The motor housing of a site mixer is a plastic tray closed by a plastic cover, with the joint standing upright. Please seal it against rain and splashes, but let condensation drain at the lowest point.

Origin on the pulley axis, y up. The joint follows a symmetrical outline with corners (±137, −314), (±137, −120), (±99, 60) and (0, 106), rounded by 60, 350, 62 and 130 mm. The cover's edge presses on a band 3 to 6 mm inside this line. The tray's upstand begins 2 mm inside it.

Six collars, 7.8 mm across, stand at (±108.5, −30), (±127.5, −190) and (±70, −304.5). They stop the cover 2 mm above the tray's floor. Moulded edges may wave by a few tenths. The cover comes off for belt changes. 4,000 a year.

The gap is fixed at 2 mm, and light plastic must not be bowed by its seal. Soft sponge suits that better than solid rubber. It must be closed-cell: open cells, squeezed this little, soak up rain and let it through. I take 3 mm sheet, so it is squeezed by a third and still follows a wavy edge.

The band runs from 2.2 to 17.5 mm inside the outline. Its outer edge just clears the tray's upstand, and the cover's edge lands fully on it, except beside the collars: there the holes take up to 0.7 mm of the edge's 3 mm, and at least 2.3 mm still bears on sponge. It is wider than the seal needs, so that it can surround the collars: 8 mm holes slip over them and hold the sponge in place while the cover is fitted. About 4 mm of sponge remains inside each hole.

At the bottom, on the centre line, a 10 mm gap interrupts the band and forms the drain. The whole piece is flat, so a steel-rule die cuts it from sheet.

CAD program (CadQuery, mm):

```python
"""Cover gasket. Sponge under the edge of the cover's skirt; its gap, at the bottom, is the drain"""

import cadquery as cq

RIM = [(137, -314, 60), (137, -120, 350), (99, 60, 62), (0, 106, 130)]  # corners and their radii
FOAM_T = 3
COVER_SCREWS = [(s * x, y) for s in (1, -1) for x, y in ((108.5, -30), (127.5, -190), (70, -304.5))]


def rounded(corners):
    """A closed wire through corners (x, y, radius)."""
    wire = cq.Workplane("XY").polyline([(x, y) for x, y, _ in corners]).close().val()
    for x, y, radius in corners:
        corner = cq.selectors.NearestToPointSelector((x, y, 0)).filter(wire.Vertices())
        wire = wire.fillet2D(radius, corner)
    return wire


def mirrored(corners):
    return corners + [(-x, *rest) for x, *rest in corners[::-1] if x]


def rim_outline(inset):
    return rounded(mirrored(RIM)).offset2D(-inset, "intersection")[0]


gasket = (
    cq.Workplane("XY")
    .newObject([rim_outline(2.2), rim_outline(17.5)])
    .toPending()
    .extrude(FOAM_T)
)
gasket = gasket.cut(cq.Workplane("XY").pushPoints(COVER_SCREWS).circle(4).extrude(FOAM_T))
gasket = gasket.cut(cq.Workplane("XY").center(0, RIM[0][1]).rect(10, 50).extrude(FOAM_T))

result = gasket
```
